- One of a pair that pull down the packing gland of a water valve; 6,000 a year.
- Datum: the ledge it pulls up against, z up.
- Ear: 11.6 mm thick at the bolt's axis, with a slot 16 mm wide open to the outside. The bolt enters sideways.
- Below the ledge, a pocket 25.5 mm wide and 22 deep reaches 16 mm inward from the bolt's axis. Nobody can hold the head with a spanner.
- Gland: 15.5 mm hole, top face at z = 54.5 with new packing, sinking at least 12 mm over its life. A 2.5 mm washer lies on it.
- Load: 1.3 kN at shell test, several times more if overtightened.
- Damp air.

The ear's pocket has to do the spanner's work. The head is 29 mm across with two flats 24 mm apart: it slides into the 25.5 mm pocket but cannot turn there. It overlaps the 16 mm slot by 4 mm on each side and is 10 mm thick.

The shank is M14. At 1.3 kN the thread sees only 1,300/115 = 11 MPa, so the size is there for the fitter's arm. The length of 80 mm leaves about 10 mm standing above a new nut. The thread is 36 mm long and starts at z = 44. The nut starts at z = 57, so it can follow the gland down by 13 mm.

At 6,000 a year the bolt is cold headed from 23MnB4 steel, then hardened and tempered to 27 HRC and zinc plated. A 0.7 mm radius relieves the corner under the head.

The part in CadQuery (millimetres):

```python
"""Gland bolt."""

import cadquery as cq

T_BOLT_D = 14
T_BOLT_L = 80
T_HEAD_D, T_HEAD_AF, T_HEAD_H, T_HEAD_R = 29, 24, 10, 0.7  # the head's two flats, and the radius under it


def turned(profile):
    """A piece turned about z from its half section (radius, z)."""
    return cq.Workplane("XZ").polyline(profile).close().revolve(360, (0, 0, 0), (0, 1, 0))


def t_bolt_profile():
    r, head = T_BOLT_D / 2, T_HEAD_D / 2
    return [(0, -T_HEAD_H), (head - 2, -T_HEAD_H), (head, 2 - T_HEAD_H), (head, 0), (r, 0), (r, T_BOLT_L - 1.3), (r - 1.3, T_BOLT_L), (0, T_BOLT_L)]


bolt = (
    turned(t_bolt_profile())
    .edges("%CIRCLE")
    .filter(lambda e: abs(e.Center().z) < 1 and e.radius() < T_BOLT_D)
    .fillet(T_HEAD_R)
)
bolt = bolt.intersect(cq.Workplane("XY").box(2 * T_HEAD_D, T_HEAD_AF, 3 * T_BOLT_L))

result = bolt
```
